Each landing leg of a drone is screwed under the hub, and this part stands over it, between the hub's two plates, so that both plates share the leg's load. Origin at the part's centre, x pointing outward, z up.
- Plates: inner faces 50 mm apart, each 2 mm thick. Below, the part stands on a spoke of the plate that is 22 mm wide and runs along x.
- Two M4 x 60 screws pass from the upper plate down into the leg's bracket, at x = ±12 mm.
- Two slotted spring pins, 4 x 8 mm, are pressed 6.2 mm into the part from below at x = ±5 mm. Their ends locate it in 4.1 mm holes in the lower plate.
- Load: 91 N m about x when a skid drags on landing.
- Weight counts, as on any aircraft part.
- Quantity: 200 a year.

The plates' middles are 52 mm apart, so 91 N m become at most 91 / 0.052 = 1.75 kN sideways at the upper plate. The web is a short cantilever under that force: bending is greatest at the foot and fades upward.

So the section follows it. The foot is 22 mm wide, the full width of the spoke, and flares in to a 10 mm web some 22 mm up, with a 20 mm blend. I mill it from 6061, 36 mm long.

A 28 × 14 mm slot through the middle saves weight. The worst place is where the web has just become 10 mm thick beside the slot: 1.75 kN × 27 mm over about 360 mm³ gives roughly 130 MPa, against a yield near 275.

The screws run in 4.5 mm holes on either side of the slot. The pin holes are 6.5 mm deep and end below it.

The part in OpenSCAD (millimetres):

```openscad
/* Leg web. It stands between the plates over a leg bracket, and turns the leg's moment into a push in one plate and a pull in the other. */

$fn = 96;

CLEAR_4 = 4.5;
FLOOR_Z = -30;
ROOF_Z = 20;
HUB_GAP = ROOF_Z - FLOOR_Z;
SPOKE = 22;
DOWEL_D = 4;
DOWEL_DEPTH = 6.5;
WEB_L = 36;
WEB_T = 10;
WEB_WINDOW = [28, 14];
WEB_TIE = 12;
WEB_DOWEL = 5;
WEB_FOOT = SPOKE;
WEB_TOE = 2;
WEB_FLARE = 22;
WEB_BLEND = 20;
EPS = 0.01;


// Up from z = 0, with the drill's point.
module dowel_hole() {
    rotate_extrude()
        polygon([
            [0, -EPS],
            [DOWEL_D / 2, -EPS],
            [DOWEL_D / 2, DOWEL_DEPTH],
            [0, DOWEL_DEPTH + 0.3 * DOWEL_D]
        ]);
}


// (x, z)
module web_window() {
    hull()
        for (side = [-1, 1])
            translate([0, side * (WEB_WINDOW[0] - WEB_WINDOW[1]) / 2])
                circle(d = WEB_WINDOW[1]);
}


// (y, z): the web flares to a foot as wide as the plate's spoke.
module web_section() {
    low = -HUB_GAP / 2;
    offset(r = -WEB_BLEND, $fn = 360)
        offset(delta = WEB_BLEND)
            polygon([
                [WEB_FOOT / 2, low],
                [WEB_FOOT / 2, low + WEB_TOE],
                [WEB_T / 2, low + WEB_FLARE],
                [WEB_T / 2, -low],
                [-WEB_T / 2, -low],
                [-WEB_T / 2, low + WEB_FLARE],
                [-WEB_FOOT / 2, low + WEB_TOE],
                [-WEB_FOOT / 2, low]
            ]);
}


difference() {
    rotate([90, 0, 90])
        linear_extrude(height = WEB_L, center = true)
            web_section();

    rotate([90, 0, 0])
        linear_extrude(height = 2 * WEB_FOOT, center = true)
            web_window();

    for (side = [-1, 1]) {
        translate([side * WEB_TIE, 0, 0])
            cylinder(d = CLEAR_4, h = HUB_GAP + 2 * EPS, center = true);
        translate([side * WEB_DOWEL, 0, -HUB_GAP / 2])
            dowel_hole();
    }
}
```
